Forty of these are needed a year, two for each air-cooled opposed twin engine. The part sits on one cylinder and spreads cooling air from a duct over its fins. Datum: x from the crankshaft along the cylinder, y from the cylinder's middle, z from the fin tops.

- Fins: 72 mm wide, 2.5 mm thick, at a pitch of 8 mm from x 48 to 122.
- Cylinder head: ends at x 148, level with the fins, with M4 threads at x 138, y ±22.
- Spark plug cap: from the head to x 184; it needs air too.
- Air duct: aluminium sheet, welded on over x 48 to 127 and y −30 to 21. Its mouth is 2,050 mm².
- Exhaust port: below z −56, to be left clear.
- Engine heat and constant vibration.

The duct is welded on and the cylinder is hot, so this is 5052-H32 sheet, which welds and bends well. It is 1.21 mm thick, cut by laser and bent twice into a channel.

The top lies on the fins and runs from x 48 to 182, so that air leaving the head still passes along the plug cap. The sides come down 22 mm, which keeps the air between the fins at first and stays well above the exhaust. They stand 2 mm off the fins, and the inside bend radius is 2 mm too.

The opening under the duct is 71 × 38 mm with 4 mm corners. That is 2,700 mm², but the fins stand right under it, and nine of them cover 22.5 mm of its length. About 1,840 mm² stays free, a tenth less than the duct's mouth, so it does narrow the flow a little: the air enters the fins about 11% faster than it came through the mouth. Two 4.5 mm holes take the M4 screws into the head, outside the duct's footprint, where a key reaches them.

The model, in FreeCAD:

```python
"""Cylinder hood."""

import FreeCAD as App
import Part
from FreeCAD import Vector

CLEAR = {2.9: 3.2, 3: 3.4, 3.5: 3.8, 4: 4.5, 5: 5.5, 6: 6.6, 8: 8.4}  # clearance holes
FIN_SIZE = 72
SCOOP_SCREWS = [(138, -22), (138, 22)]
SCOOP_X = (48, 127)
SCOOP_T = 1.21
HOOD_X = 182
HOOD_SKIRT = 22
HOOD_R = 2
Z = Vector(0, 0, 1)


def hood_block(wall):
    """A block over the fins, with its two long top edges rounded."""
    width = FIN_SIZE + 2 * (HOOD_R + wall)
    block = Part.makeBox(HOOD_X - SCOOP_X[0], width, HOOD_SKIRT + wall,
                         Vector(SCOOP_X[0], -width / 2, -HOOD_SKIRT))
    edges = [e for e in block.Edges
             if abs(e.CenterOfMass.z - wall) < 0.01
             and abs(abs(e.CenterOfMass.y) - width / 2) < 0.01]
    return block.makeFillet(HOOD_R + wall, edges)


def hood_openings():
    x0, x1 = SCOOP_X[0] + 4, SCOOP_X[1] - 4
    window = Part.makeBox(x1 - x0, 38, SCOOP_T, Vector(x0, -38 / 2, 0))
    corners = [e for e in window.Edges if e.BoundBox.ZLength > SCOOP_T / 2]
    openings = [window.makeFillet(4, corners)]
    for x, y in SCOOP_SCREWS:
        openings.append(Part.makeCylinder(CLEAR[4] / 2, SCOOP_T, Vector(x, y, 0), Z))
    return openings


hood = hood_block(SCOOP_T).cut(hood_block(0))
for opening in hood_openings():
    hood = hood.cut(opening)

result = hood.removeSplitter()
Part.show(result)
```
